- Carries the left hip drive of a walking exoskeleton and slides outward along two cross tubes to suit the wearer's hips.
- Datum, with the slide fully in: x outward from the backpack's middle, y up from the hip axis, z rearward from the backpack's front.
- Tubes: 20 mm, along x at z 33, y 68 and y 122, ending at x 223. Travel 54 mm.
- The upper tube has a 5.1 mm keyway on its rear side. A key at x 113 ends the travel.
- Drive face at x 191, z 10: M8 screws at y 60, 93, 126; 6 mm dowels at y 76, 110.
- Cover: M4 screw at x 112, y 95; hand knob with M6 stud at x 192, y 49. Room inside: x 86–224, y 26–144, z to 54.
- Load at the hip axis (y 0, z −120): 80 N m about x, 200 N vertical.
- 60 a year.

The tubes take the hip load as a couple. 80 N m plus 200 N × 153 mm is 111 N m, or 2.0 kN on each tube at 54 mm spacing.

I mill the slide from 7075-T6 from both sides, ream the tube bores on end and anodise it. The body is 30 mm thick.

The lower bore grips its tube. A 1.5 mm slit runs from it to the bottom edge, and the knob's M6 stud draws the slit shut. The upper bore is 22 mm, to take 20 mm plain bushes, so only one tube is gripped. This bore stops at x 193, since the bushes must end by x 169 to stay on the tube at full travel.

The knob's stud has to keep to that same limit. At the brief's x 192 it would stand at x 246 at full travel, 23 mm past the tube's end, and pull on an empty stretch of bore, so the grip couldn't be relied on beyond 31 mm of travel. I put the stud at x 150 instead: at full travel it stands at x 204, with 19 mm of tube beyond it. The bottom edge drops to y 40 from x 120, to make the lip that the stud draws on. I ask the cover's designer to move the hole for the knob 42 mm inward, to x 150.

A flange 24 mm deep behind the drive face gives the M8 screws 16.5 mm of thread. Pockets between the tubes take out weight.

The part in FreeCAD (millimetres):

```python
"""Left hip slide. It is drawn with x outward, as in the brief, then mirrored: in the finished solid outward is -x."""

import math
import FreeCAD as App
import Part
from FreeCAD import Vector

HIP_HALF = 205
PITCH = {4: 0.7, 8: 1.25}
CORE = {4: 3.3, 8: 6.8}
CLEAR = {6: 6.6}
LEAD_IN = 0.5
SLIT = 1.5
FRAME_HALF = 14
TONGUE_Y = (50, 136)
MOUNT_X = 130
MOUNT_SCREWS = (60, 93, 126)
MOUNT_DOWELS = (76, 110)
PACK_Y = 120
TUBE_D = 20
TUBE_Y = (68, 122)
TUBE_Z = 33
SLIDE_X, SLIDE_Y, SLIDE_Z, SLIDE_KEY_X, SLIDE_SCREW, KNOB_AT = (88, 219), (40, 137), (19, 49), 113, (112, 95), (150, 49)  # the knob's stud stays over the tube at full travel
SLIDE_BUSH = (22, 20)


def rect(x0, x1, y0, y1, r=0):
    return [(x0, y0, r), (x1, y0, r), (x1, y1, r), (x0, y1, r)]


def outline(corners, z):
    """A face at height z from square corners (x, y) or (x, y, radius)."""
    points, marks, edges = [Vector(c[0], c[1], z) for c in corners], [], []
    for k, (p, c) in enumerate(zip(points, corners)):
        r = c[2] if len(c) > 2 else 0
        back = (points[k - 1] - p).normalize()
        on = (points[(k + 1) % len(points)] - p).normalize()
        marks.append((p + back * r, p + (back + on) * (r * (1 - math.sqrt(0.5))), p + on * r, r))
    for (start, middle, end, r), following in zip(marks, marks[1:] + marks[:1]):
        if r:
            edges.append(Part.Arc(start, middle, end).toShape())
        edges.append(Part.LineSegment(end, following[0]).toShape())
    return Part.Face(Part.Wire(edges))


def pad(corners, start, end):
    return outline(corners, start).extrude(Vector(0, 0, end - start))


def bore(d, start, end, point):
    return Part.makeCylinder(d / 2, end - start, Vector(point[0], point[1], start))


def drill(at, into, d, depth, point=False):
    """Cutters for a hole from a place on a face, with a drill's point if blind."""
    cutters = [Part.makeCylinder(d / 2, depth, at, into)]
    if point:
        cutters.append(Part.makeCone(d / 2, 0, d / 2 / math.tan(math.radians(59)), at + into * depth, into))
    return cutters


def seat(at, into, d, depth):
    """A reamed or bored seat with its lead-in."""
    return drill(at, into, d, depth) + [Part.makeCone(d / 2 + LEAD_IN, d / 2, LEAD_IN, at, into)]


def tap(at, into, m, depth):
    """Blind tapped holes, drilled three pitches deeper."""
    return drill(at, into, m, depth) + drill(at, into, CORE[m], depth + 3 * PITCH[m], point=True)


face, z, jaw = HIP_HALF - FRAME_HALF, MOUNT_X - PACK_Y, 120

body = pad([(SLIDE_X[0], 54, 2), (jaw, 54, 8), *rect(jaw, SLIDE_X[1], *SLIDE_Y, 2)[:3], (SLIDE_X[0], SLIDE_Y[1], 2)], *SLIDE_Z)
tongue = pad([(face - 24, TONGUE_Y[0], 4), (face, TONGUE_Y[0]), (face, TONGUE_Y[1]), (face - 24, TONGUE_Y[1], 4)], z - 8, SLIDE_Z[0])
slide = body.fuse(tongue).removeSplitter()

cutters = [
    pad(rect(122, face - 26, 82, 107, 8), *SLIDE_Z),
    pad(rect(122, SLIDE_X[1] - 8, 82, 107, 8), SLIDE_Z[0] + 5, SLIDE_Z[1]),
    pad(rect(120, SLIDE_X[1] + 10, 80, SLIDE_Y[1] + 10, 8), SLIDE_Z[1] - 2, SLIDE_Z[1]),
    pad(rect(face + 2, SLIDE_X[1] + 10, 82, SLIDE_Y[1] + 10, 8), *SLIDE_Z),  # the upper tube needs no seat beyond its bushes
]
for y, d in zip(TUBE_Y, (TUBE_D, SLIDE_BUSH[0])):
    cutters += seat(Vector(SLIDE_X[0], y, TUBE_Z), Vector(1, 0, 0), d, SLIDE_X[1] - SLIDE_X[0])
cutters += [
    pad(rect(*SLIDE_X, SLIDE_Y[0], TUBE_Y[0]), TUBE_Z - SLIT / 2, TUBE_Z + SLIT / 2),
    bore(CLEAR[6], TUBE_Z, SLIDE_Z[1], KNOB_AT),
    bore(6, SLIDE_Z[0], TUBE_Z, KNOB_AT),
    bore(5, TUBE_Z, SLIDE_Z[1], (SLIDE_KEY_X, TUBE_Y[1])),
]
cutters += tap(Vector(*SLIDE_SCREW, SLIDE_Z[1]), Vector(0, 0, -1), 4, 8)
for y in MOUNT_SCREWS:
    cutters += tap(Vector(face, y, z), Vector(-1, 0, 0), 8, 16.5)
for y in MOUNT_DOWELS:
    cutters += drill(Vector(face, y, z), Vector(-1, 0, 0), 6, 10)
    cutters += drill(Vector(face, y, z), Vector(-1, 0, 0), 5.8, 11, point=True)

for cutter in cutters:
    slide = slide.cut(cutter)

result = slide.removeSplitter().mirror(Vector(0, 0, 0), Vector(1, 0, 0))
Part.show(result)
```
